This part closes the top of a gripper's air cylinder and bolts it to the robot. Take the centre of the joint with the cylinder as datum, Z up.

The robot's face is at Z = 16. It brings a central M8 screw, 12 deep, and four 6 mm dowels, 10 deep, 15 out on the X and Y axes. Below, the cylinder is 66 x 58 outside, with a 54 mm mouth to be sealed by a 50 x 2 O-ring. The piston's crown must stop at Z = -6.1, on a rubber ring 36 x 20 x 2. M5 x 80 socket-head bolts at (27, 20) and (-27, -20) end at Z = -72.5. Dowels of 4 mm stand up 5 mm at the other two corners.

Switch grooves, 4.2 round at (28.59, ±11.7) and 6.5 wide at Y = ±9 with their floor at X = -28, must stay open from above. Loads are 8 bar inside and 1.33 kN of pull from the sheet. We need 600 a year.

At 8 bar the air pushes with 0.8 x π/4 x 54² = 1.8 kN, and the robot's M8 thread needs depth. A solid block of 6061-T6, milled from plate and anodised, gives both.

The 53.9 mm spigot reaches 5.1 mm into the cylinder. It carries the O-ring in a 50.7 mm groove, squeezed 17 %, and brings the rubber ring down to the piston. The ring lies in a 1 mm seat and stands 1 mm proud. The spigot also thickens the middle: the M8 drilling goes 14.1 deep, and 7 mm of metal stays under it, where the 16 mm plate alone would leave 1.9.

The bolt heads sink into 10 mm counterbores, 8.5 deep, clear of the robot's face, with 7.5 mm of metal under them. The grooves run on through the cap, so a switch can be slid in from above. The T-slots keep their shape, and the round ones widen to open 5 mm slots with rounded lips.

CAD program (FreeCAD, mm):

```python
"""Top cap."""

import math
import FreeCAD as App
import Part
from FreeCAD import Vector

WIDTH, DEPTH, LENGTH = 66, 58, 110
CAP_Z = 94
CAP_H = LENGTH - CAP_Z
EDGE_CHAMFER, EDGE_BREAK = 2, 0.2
LEAD_IN = 0.3  # chamfer at the mouths of holes and on pilots
PLAY = 0.1  # across a pilot or a bonded seat
PITCH = {2.5: 0.45, 4: 0.7, 5: 0.8, 6: 1, 8: 1.25}
TAP_RUNOUT = 1.7  # pitches of drilled hole under a thread
REAM_STOCK, REAM_RUNOUT = 0.2, 0.6
SLIP = 0.03
C_SLOT_X = 28.59
C_SLOT_Y = 11.7
C_SLOT_TILT = 22
T_SLOT_X = -28
T_SLOT_Y = 9
T_SLOT_W = 6.5
T_SLOT_H = 3.2
T_SLOT_MOUTH = 5.2
CAP_SLOT_W, CAP_SLOT_R = 5, 1  # the cap carries the C-slots on as open slots with round lips
C_SLOTS = [
    App.Placement(Vector(C_SLOT_X, side * C_SLOT_Y, 0), App.Rotation(Vector(0, 0, 1), side * C_SLOT_TILT))
    for side in (1, -1)
]
T_SLOTS = [(T_SLOT_X, side * T_SLOT_Y) for side in (1, -1)]
MOUNT_THREAD, MOUNT_THREAD_L = 8, 12
MOUNT_DOWEL_D, MOUNT_DOWEL_L, MOUNT_DOWEL_R = 6.02, 10, 15
TIE_X, TIE_Y = 27, 20
TIE_AT = [(TIE_X, TIE_Y), (-TIE_X, -TIE_Y)]
DOWEL_AT = [(TIE_X, -TIE_Y), (-TIE_X, TIE_Y)]
TIE_HOLE_D = 5.5
TIE_SINK_D = 10
TIE_SINK_H = 8.5
DOWEL_D, DOWEL_L = 4, 10
DOWEL_HOLE_L = DOWEL_L / 2 + 0.5
STROKE = 9
WEB_Z = 59.5
WEB_T = 10.5
MOUTH_D = 54
BUMPER_OD, BUMPER_ID, BUMPER_T, BUMPER_SUNK, BUMPER_PLAY = 36, 20, 2, 1, 0.4
BUMPER_PROUD = BUMPER_T - BUMPER_SUNK
LAND = 1.1
GROOVE_W = 2.7
PISTON_BAND = GROOVE_W + 2 * LAND
TARGET_T = 3
UPPER_PISTON_T = PISTON_BAND + TARGET_T
UPPER_PISTON_Z = WEB_Z + WEB_T + BUMPER_PROUD + STROKE
PLUG_D = MOUTH_D - PLAY
PLUG_GROOVE_D = 50.7
SPIGOT_H = CAP_Z - UPPER_PISTON_Z - UPPER_PISTON_T - BUMPER_PROUD
UP, DOWN = Vector(0, 0, 1), Vector(0, 0, -1)


def tap_drill(d):
    return round(d - PITCH[d] + 0.01, 1)


def tap_drill_depth(d, depth):
    return depth + TAP_RUNOUT * PITCH[d]


def ream_drill(d):
    return round(d - REAM_STOCK, 1)


def bore(at, d, depth, mouth=None, angle=90, way=DOWN):
    """The cutters of a hole from a place, with a chamfered mouth of that diameter."""
    cutters = [Part.makeCylinder(d / 2, depth, at, way)]
    if mouth:
        mouth_h = (mouth - d) / 2 / math.tan(math.radians(angle / 2))
        cutters.append(Part.makeCone(mouth / 2, d / 2, mouth_h, at, way))
    return cutters


def tapped_hole(at, d, depth):
    return bore(at, d, depth, d + 2 * LEAD_IN) + bore(at, tap_drill(d), tap_drill_depth(d, depth))


def reamed_hole(at, d, depth, way=DOWN):
    return bore(at, d, depth, d + 2 * LEAD_IN, way=way) + bore(at, ream_drill(d), depth + REAM_RUNOUT, way=way)


def ring_groove(outer_d, inner_d, width, z):
    at = Vector(0, 0, z)
    return Part.makeCylinder(outer_d / 2, width, at).cut(Part.makeCylinder(inner_d / 2, width, at))


def rim(part, z):
    """The edges that lie flat at a height."""
    return [e for e in part.Edges if abs(e.CenterOfMass.z - z) < 1e-3]


def housing_section():
    """The outline that the cap shares with the cylinder; only the cylinder has the rib."""
    x, y, c = WIDTH / 2, DEPTH / 2, EDGE_CHAMFER
    points = [
        (x, c - y), (x, y - c), (x - c, y), (c - x, y),
        (-x, y - c), (-x, c - y), (c - x, -y), (x - c, -y),
    ]
    points.append(points[0])
    return Part.Face(Part.makePolygon([Vector(px, py, 0) for px, py in points]))


def open_slot():
    """A slot along X with a round end about the origin."""
    r, end = CAP_SLOT_W / 2, 2 * CAP_SLOT_W
    a, b, c, d = Vector(0, r, 0), Vector(0, -r, 0), Vector(end, -r, 0), Vector(end, r, 0)
    wire = Part.Wire([
        Part.Arc(a, Vector(-r, 0, 0), b).toShape(),
        Part.makeLine(b, c),
        Part.makeLine(c, d),
        Part.makeLine(d, a),
    ])
    return Part.Face(wire).extrude(Vector(0, 0, CAP_H))


def cap_prism():
    prism = housing_section().extrude(Vector(0, 0, CAP_H))
    for place in C_SLOTS:
        prism = prism.cut(open_slot().transformed(place.toMatrix()))
    lips = [
        e for e in prism.Edges
        if abs(e.CenterOfMass.x - WIDTH / 2) < 1e-3
        and abs(e.CenterOfMass.z - CAP_H / 2) < 1e-3
        and abs(e.CenterOfMass.y) < DEPTH / 2 - EDGE_CHAMFER - 1e-3
    ]
    prism = prism.makeFillet(CAP_SLOT_R, lips)
    for x, y in T_SLOTS:
        for length, width in ((2 * T_SLOT_H, T_SLOT_MOUTH), (T_SLOT_H, T_SLOT_W)):
            prism = prism.cut(Part.makeBox(length, width, CAP_H, Vector(x - length, y - width / 2, 0)))
    return prism


def bumper_seat(z):
    return ring_groove(BUMPER_OD + BUMPER_PLAY, BUMPER_ID - BUMPER_PLAY, BUMPER_SUNK, z)


cap = housing_section().extrude(Vector(0, 0, CAP_H))
cap = cap.makeChamfer(EDGE_BREAK, rim(cap, 0) + rim(cap, CAP_H))
cap = cap.common(cap_prism()).removeSplitter()

holes = tapped_hole(Vector(0, 0, CAP_H), MOUNT_THREAD, MOUNT_THREAD_L)
for x, y in ((1, 0), (0, 1), (-1, 0), (0, -1)):
    holes += reamed_hole(Vector(x * MOUNT_DOWEL_R, y * MOUNT_DOWEL_R, CAP_H), MOUNT_DOWEL_D, MOUNT_DOWEL_L)
for x, y in TIE_AT:
    holes += bore(Vector(x, y, CAP_H), TIE_HOLE_D, CAP_H)
    holes += bore(Vector(x, y, CAP_H), TIE_SINK_D, TIE_SINK_H)
for x, y in DOWEL_AT:
    holes += reamed_hole(Vector(x, y, 0), DOWEL_D + SLIP, DOWEL_HOLE_L, way=UP)
for hole in holes:
    cap = cap.cut(hole)

# Spigot, with the end seal's groove and the bumper's seat
spigot = Part.makeCylinder(PLUG_D / 2, SPIGOT_H, Vector(0, 0, -SPIGOT_H))
spigot = spigot.makeChamfer(LEAD_IN, rim(spigot, -SPIGOT_H))
spigot = spigot.cut(ring_groove(MOUTH_D, PLUG_GROOVE_D, GROOVE_W, LAND - SPIGOT_H))
spigot = spigot.cut(bumper_seat(-SPIGOT_H))

result = cap.fuse(spigot).removeSplitter()
Part.show(result)
```
